This part holds a shaft's ball bearing and slides along a frame when a conveyor belt is tightened. Dimensions start from the bearing's centre.

- Bearing: spherical outer ring, 90 mm in diameter and 24 mm wide, free to swivel 2 degrees. It goes in and out by hand. Its grease hole is 6.5 mm in front of centre. A 3 mm stop pin, 6.5 mm behind centre, reaches 46 mm from the shaft's axis and needs a recess.
- Grease nipple: M6 x 1.
- Guides: two 15 mm square rails in the bearing's middle plane, 103 mm apart, welded to sides 133 mm apart.
- Screw: on the centre line, square to the shaft. Its 20 mm tip pushes towards the bearing; a 26 mm thread begins 20 mm behind the tip.
- A collar, 15 mm long and 41.6 mm over corners, is pinned on the tip from the front, 4 mm from the tip's end, and pulls the housing back.
- Load: 5 kN from the bearing towards the screw, 1 kN across it.
- Room: 24 mm behind centre; 103 mm towards the screw, with 300 mm of travel.
- Outdoors; 3,000 a year.

Thrust runs straight from screw tip to bearing, through 6 mm of metal in compression. Grey iron suits that, and sand casting forms the bore, window and slots with little left to cut.

The seat is turned to 90.02 mm, 22 mm wide, with a grease groove fed from the nipple. Two 28 mm slots at the back let the 24 mm ring enter edgewise and swing home. They lie across the main pull, so the loaded side stays whole. One of them also takes the stop pin.

Milled grooves 16 mm wide, with floors 102 mm apart, leave 1 mm of play each way for welded rails.

The window, 19 x 49 mm, gives the collar room to turn. Beyond it a 16 mm wall takes the pull back. One 29 mm tool bores that wall and cuts a flat for the tip. In a body 35 mm thick the hole would leave 3 mm of iron front and back, so the wall swells to a 23 mm radius, just inside the room behind.

CAD program (CadQuery, mm):

```python
"""Housing."""

import math

import cadquery as cq

HOUSING_H, HOUSING_T, SHOE_L, HUB_R = 116, 35, 84, 57
NOSE, NOSE_H, NOSE_WALL, NOSE_HOLE, BULGE_R = 88, 78, 16, 29, 23
WINDOW_W, WINDOW_H = 19, 49
GROOVE_W, GROOVE_FLOORS = 16, 102
DRAFT, CORNER_R, BLEND_R, CAST_R = 1.5, 3, 6, 1.5
MOUTH_R = 47.5
SEAT_W, SEAT_STOCK, SEAT_PLAY = 22, 4, 0.02
SLOT_W, SLOT_R, SLOT_ROOT, SLOT_ANGLE = 28, 47, 2, 90  # loading slots at the back, square to the belt's pull
GREASE_Z, GREASE_W, GREASE_R = 6.5, 3, 46  # grease groove round the seat
NIPPLE_D = 6
NIPPLE_ANGLE = 150
NIPPLE_TAP, NIPPLE_DRILL, PASSAGE_D = 7, 9, 2.5
PAD_X = NOSE - NOSE_WALL - WINDOW_W - 2  # spot face that the screw's tip pushes on
SPHERE_D = 90


def housing_casting():
    """The housing as it leaves the sand, parted at z = 0; the nose points along x."""
    window_x, cast_r, face = NOSE - NOSE_WALL - WINDOW_W / 2, SPHERE_D / 2 - SEAT_STOCK, HOUSING_T / 2
    inner_corners = cq.selectors.BoxSelector(
        (-SHOE_L / 2 - 1, -NOSE_H / 2 - 1, -1), (SHOE_L / 2 + 1, NOSE_H / 2 + 1, 1)
    )
    plan = (
        cq.Sketch()
        .rect(SHOE_L, HOUSING_H)
        .push([(NOSE / 2, 0)])
        .rect(NOSE, NOSE_H)
        .reset()
        .circle(HUB_R)
        .clean()
        .vertices(inner_corners)
        .fillet(BLEND_R)
        .reset()
        .vertices(">X or >Y or <Y")
        .fillet(CORNER_R)
        .reset()
    )
    casting = cq.Workplane("XY").placeSketch(plan).extrude(BULGE_R + 1, taper=DRAFT)

    # The nose wall swells round the screw hole
    above = (
        cq.Sketch()
        .push([(0, face + BULGE_R / 2)])
        .rect(2 * HOUSING_H, BULGE_R)
        .reset()
        .circle(BULGE_R, mode="s")
        .vertices(cq.selectors.BoxSelector((-BULGE_R, 0, -1), (BULGE_R, BULGE_R, 1)))
        .fillet(BLEND_R)
        .reset()
    )
    casting = casting.cut(cq.Workplane("YZ", origin=(window_x, 0, 0)).placeSketch(above).extrude(NOSE))
    casting = casting.cut(
        cq.Workplane("XY", origin=(window_x - 2 * NOSE, 0, face)).box(
            2 * NOSE, 2 * HOUSING_H, BULGE_R, centered=(False, True, False)
        )
    )
    window = cq.Sketch().rect(WINDOW_W, WINDOW_H).vertices().fillet(CORNER_R).reset()
    casting = casting.cut(
        cq.Workplane("XY", origin=(window_x, 0, 0)).placeSketch(window).extrude(BULGE_R + 1, taper=-DRAFT)
    )

    # Rims of the top, without the lines along the swelling
    casting = (
        casting.edges()
        .filter(lambda e: e.Center().z > face - 0.1)
        .filter(lambda e: abs(e.Center().y) > BULGE_R or e.BoundingBox().ylen > 0.01)
        .fillet(CAST_R)
    )

    # Cast bore with a flared mouth
    bore = (
        cq.Workplane("XZ")
        .polyline(
            [
                (0, 0),
                (cast_r, 0),
                (cast_r + 0.5, SEAT_W / 2),
                (MOUTH_R - 1, SEAT_W / 2),
                (MOUTH_R, face),
                (0, face),
            ]
        )
        .close()
        .revolve(360, (0, 0, 0), (0, 1, 0))
        .edges(cq.selectors.RadiusNthSelector(2))
        .fillet(CAST_R)
    )
    casting = casting.cut(bore).mirror("XY", union=True)

    # Loading slots, through which the insert goes in edgewise as far as the seat's middle
    slot = cq.Sketch().rect(2 * SLOT_R, SLOT_W).vertices().fillet(CORNER_R).reset()
    slots = (
        cq.Workplane("XY")
        .placeSketch(slot)
        .extrude(face + 1, taper=-DRAFT)
        .faces("<Z")
        .edges()
        .fillet(SLOT_ROOT)
        .rotate((0, 0, 0), (1, 0, 0), 180)
        .rotate((0, 0, 0), (0, 0, 1), SLOT_ANGLE)
    )
    return casting.cut(slots)


housing = housing_casting()

# Spherical seat and its grease groove
housing = housing.cut(cq.Workplane("XY").sphere((SPHERE_D + SEAT_PLAY) / 2))
housing = housing.cut(
    cq.Workplane("XY", origin=(0, 0, GREASE_Z - GREASE_W / 2)).circle(GREASE_R).extrude(GREASE_W)
)

# Guide grooves
housing = housing.cut(
    cq.Workplane("YZ")
    .rarray(GROOVE_FLOORS + GROOVE_W, 1, 2, 1)
    .rect(GROOVE_W, GROOVE_W)
    .extrude(SHOE_L, both=True)
)

# Screw hole
housing = housing.cut(cq.Workplane("YZ", origin=(PAD_X, 0, 0)).circle(NOSE_HOLE / 2).extrude(NOSE))

# Grease nipple
nipple_x, nipple_y = math.cos(math.radians(NIPPLE_ANGLE)), math.sin(math.radians(NIPPLE_ANGLE))
nipple_plane = cq.Plane(
    origin=(HUB_R * nipple_x, HUB_R * nipple_y, GREASE_Z),
    xDir=(-nipple_y, nipple_x, 0),
    normal=(nipple_x, nipple_y, 0),
)
for diameter, depth in (
    (NIPPLE_D, NIPPLE_TAP),
    (NIPPLE_D - 1, NIPPLE_DRILL),
    (PASSAGE_D, HUB_R - GREASE_R + 1),
):
    housing = housing.cut(cq.Workplane(nipple_plane).circle(diameter / 2).extrude(-depth))

result = housing
```
